Keep the air in and the dirt out where an 8 mm ground rod leaves a cylinder cover. Take the front wall of the seal's groove as zero.
- Groove: 12 mm across, 2.8 mm wide, behind a 10 mm mouth that is 0.8 mm long. Behind the groove the hole is 8.6 mm.
- The seal has to be folded in through the mouth by hand and stay put.
- The rod strokes 25 mm at up to 500 mm/s, greased. Spanner flats on it come to within 0.78 mm ahead of zero, and up to 0.7 mm closer in a hard stop. The lip that holds the air must not touch them in use.
- At assembly the rod's nose, 7.25 mm at its end with a 20° taper, enters from the pressure side.
- 1.5 to 10 bar from behind; -20 to +80 °C. 10,000 a year.

Low pressure asks for little drag and high pressure for a tight lip, so this is a U-cup open toward the air, whose pressure spreads the lips. TPU at 85 Shore A folds into the groove, springs open and stands up to the sliding.

The body is 2.6 mm wide in the 2.8 mm groove. The cup's lips are 0.55 mm thick at their ends. Free, the inner one is 7.6 mm across, for 0.2 mm of squeeze a side on the rod, yet still wider than the 7.25 mm nose. The outer one is 12.3 mm. Between inner lip and wiper the bore opens to 8.3 mm, so only the lips rub.

The wiper, 7.7 mm across, ends 0.7 mm ahead of the groove, just short of the flats while the rear cushion is unloaded. In a hard stop their smooth run-out slips under the wiper, but not under the pressure lip; wear there has to be tested. The mould is parted and gated at the heel, which keeps flash and scars off the lips.

The model, in CadQuery:

```python
"""Rod seal. A U-cup that opens toward the piston, with a wiper lip in front; z = 0 is its heel."""

import cadquery as cq

SEAL_MOUTH_D = 10
SEAL_GROOVE_D = 12
ROD_D = 8
LIP_SQUEEZE = 0.2
LIP_T = 0.55  # measured radially
LIP_BEVEL = 0.2  # on the ends of both lips; the inner lip's bevel leads the rod in
ROD_SEAL_W = 2.6
ROD_SEAL_HEEL = 1.4
ROD_SEAL_CUP = 0.6  # width at the bottom of the hollow between the lips
ROD_SEAL_SQUEEZE = 0.15  # of the outer lip and the wiper
ROD_SEAL_RELIEF = 0.15
WIPER_L = 0.7
WIPER_TIP = 0.4
WIPER_LAND = 0.25


def turned(outline):
    """The solid of revolution about Z of an outline of (radius, z) points."""
    return cq.Workplane("XZ").polyline(outline).close().revolve(360, (0, 0), (0, 1))


rod, groove, end = ROD_D / 2, SEAL_GROOVE_D / 2, -ROD_SEAL_W
inner, outer, wiper, relief = rod - LIP_SQUEEZE, groove + ROD_SEAL_SQUEEZE, rod - ROD_SEAL_SQUEEZE, rod + ROD_SEAL_RELIEF
cup = (rod + groove) / 2

result = turned([(wiper, WIPER_L), (wiper + WIPER_TIP, WIPER_L), (SEAL_MOUTH_D / 2 - ROD_SEAL_RELIEF, 0), (groove, 0), (groove, -ROD_SEAL_HEEL),
                 (outer, end + LIP_BEVEL), (outer - LIP_BEVEL, end), (outer - LIP_T, end), (cup + ROD_SEAL_CUP / 2, -ROD_SEAL_HEEL),
                 (cup - ROD_SEAL_CUP / 2, -ROD_SEAL_HEEL), (inner + LIP_T, end), (inner + LIP_BEVEL, end), (inner, end + LIP_BEVEL),
                 (relief, -ROD_SEAL_HEEL), (relief, -WIPER_LAND), (wiper, WIPER_L - WIPER_LAND)])
```
